- Keeps a bevel wheel seated on its shaft in an AGV gearbox by filling the gap to the next bearing.
- Datum: the end of the wheel's hub. The hub is 26 mm across, and its open keyway reaches 10.1 mm from the axis.
- Bearing: 12 x 28 x 8 angular contact, starting 7 mm from the datum. Only its inner ring, 17.1 mm across, turns with the shaft.
- Shaft between them: 12.01 mm.
- Axial load up to about 200 N plus a light bearing preload; 583 rpm, in grease.
- 500 pieces a year.

The two ends need different diameters. At the hub the ring is 22 mm across, so it bears on solid steel outside the keyway. At the bearing it may touch only the inner ring, so the last 2 mm step down to 16.5 mm.

The bore is 12.1 mm and slides over the ground journal. The length of 7 mm sets where the bearing sits, so the ring is faced to length after parting off.

Load decides nothing here: 200 N on the nose's 72 mm² of flat is under 3 MPa. Free-cutting steel turned from bar is enough, without hardening.

The model, in FreeCAD:

```python
"""Bevel spacer."""

import math
import FreeCAD as App
import Part
from FreeCAD import Vector

B7001 = (12, 28, 8)
GEAR_Z = 14
PINION_W = 13
JOINT_Z = 53
COVER_SPIGOT = 3
FRONT_BEARING_Z = JOINT_Z - COVER_SPIGOT
BEVEL_BACK_Z = GEAR_Z + PINION_W
BEVEL_HUB_L = 16
SPACER_Z, SPACER_D, SPACER_NOSE_D, SPACER_NOSE = BEVEL_BACK_Z + BEVEL_HUB_L, 22, 16.5, 2
CHAMFER = 0.3
NOSE_FILLET = 0.5


def section():
    """Half section (radius, z) of a turned piece."""
    bore, end = B7001[0] / 2 + 0.05, FRONT_BEARING_Z - SPACER_Z
    outer, nose, shoulder = SPACER_D / 2, SPACER_NOSE_D / 2, end - SPACER_NOSE
    points = [
        Vector(nose, 0, shoulder + NOSE_FILLET),
        Vector(nose, 0, end - CHAMFER),
        Vector(nose - CHAMFER, 0, end),
        Vector(bore + CHAMFER, 0, end),
        Vector(bore, 0, end - CHAMFER),
        Vector(bore, 0, CHAMFER),
        Vector(bore + CHAMFER, 0, 0),
        Vector(outer - CHAMFER, 0, 0),
        Vector(outer, 0, CHAMFER),
        Vector(outer, 0, shoulder - CHAMFER),
        Vector(outer - CHAMFER, 0, shoulder),
        Vector(nose + NOSE_FILLET, 0, shoulder),
    ]
    inset = NOSE_FILLET * (1 - math.sqrt(0.5))
    middle = Vector(nose + inset, 0, shoulder + inset)
    fillet = Part.Arc(points[-1], middle, points[0]).toShape()
    return Part.Face(Part.Wire(Part.makePolygon(points).Edges + [fillet]))


spacer = section().revolve(Vector(0, 0, 0), Vector(0, 0, 1), 360)

result = spacer
Part.show(result)
```
